- Carries a lens motor beside the lens on a camera head.
- Diameter 15 mm, the size that lens-motor clamps grip.
- Holder: a channel open at both ends. Measured from its front face, two clamping screws press on the rod 12 and 38 mm inside.
- Lens motor: 230 g. Its clamp sits 52 to 70 mm in front of that face, its gear 75 mm in front. It must be able to move about 30 mm further forward for other lenses.
- The gear's teeth push with up to 76 N, along a line that passes up to 41 mm to the side of the rod's axis.
- Both ends are closed by small plugs, 9.9 mm across, glued into the bore.
- Handled often, indoors. 2,000 a year.

Its length adds up from the holder and the motor: 49 mm in the holder covers both screws, and 101 mm in front leaves 31 mm beyond the motor's clamp. That makes 150 mm.

The gear's 76 N at 75 mm bends the rod with 5.7 N m and, 41 mm to the side, twists it with 3.1 N m. A tube of 15 mm with a 10 mm bore sees 21 MPa from bending and 6 MPa of shear from the twist, and gives way by about 0.15 mm at the gear, half of it by twisting; with the motor 30 mm further forward the bending is 30 MPa and the give 0.3 mm. A solid bar would be only a quarter stiffer and nearly twice as heavy, and it would have no bore for the plugs.

So it is drawn 6061-T6 tube, sawn to length. The outer edges get a 0.3 mm chamfer so that clamps slide on, and the surface is anodised against wear.

The model, in build123d:

```python
"""Rod. z runs back along it from its front end, which is 101 mm in front of the holder's front face."""

import math
from build123d import *

ROD_D = 15
ROD_BORE = 10
ROD_L = 150


def corners(points):
    """Each corner as (place, radius, way in, way out, turn in radians)."""
    spots = [Vector(p[0], p[1]) for p in points]
    for k, p in enumerate(points):
        a, b = (spots[k] - spots[k - 1]).normalized(), (spots[(k + 1) % len(spots)] - spots[k]).normalized()
        yield spots[k], p[2] if len(p) > 2 else 0, a, b, math.atan2(a.cross(b).Z, a.dot(b))


def rim(points):
    """The closed wire of an outline."""
    ends, edges = [], []
    for spot, r, a, b, turn in corners(points):
        reach = r * math.tan(abs(turn) / 2)
        middle = spot + (b - a).normalized() * r * (1 / math.cos(turn / 2) - 1) if reach > 1e-6 else None
        ends.append((spot - a * reach, middle, spot + b * reach))
    for (start, middle, end), after in zip(ends, ends[1:] + ends[:1]):
        if middle is not None:
            edges.append(Edge.make_three_point_arc(start, middle, end))
        if (after[0] - end).length > 1e-6:
            edges.append(Edge.make_line(end, after[0]))
    return Wire(edges)


def sketch(points, z=0, plane=Plane.XY):
    return plane.offset(z) * Face(rim(points))


r, bore = ROD_D / 2, ROD_BORE / 2
with BuildPart() as rod:
    revolve(sketch([(bore, 0), (r - 0.3, 0), (r, 0.3), (r, ROD_L - 0.3), (r - 0.3, ROD_L), (bore, ROD_L)], 0, Plane.XZ), Axis.Z)

result = rod.part
```
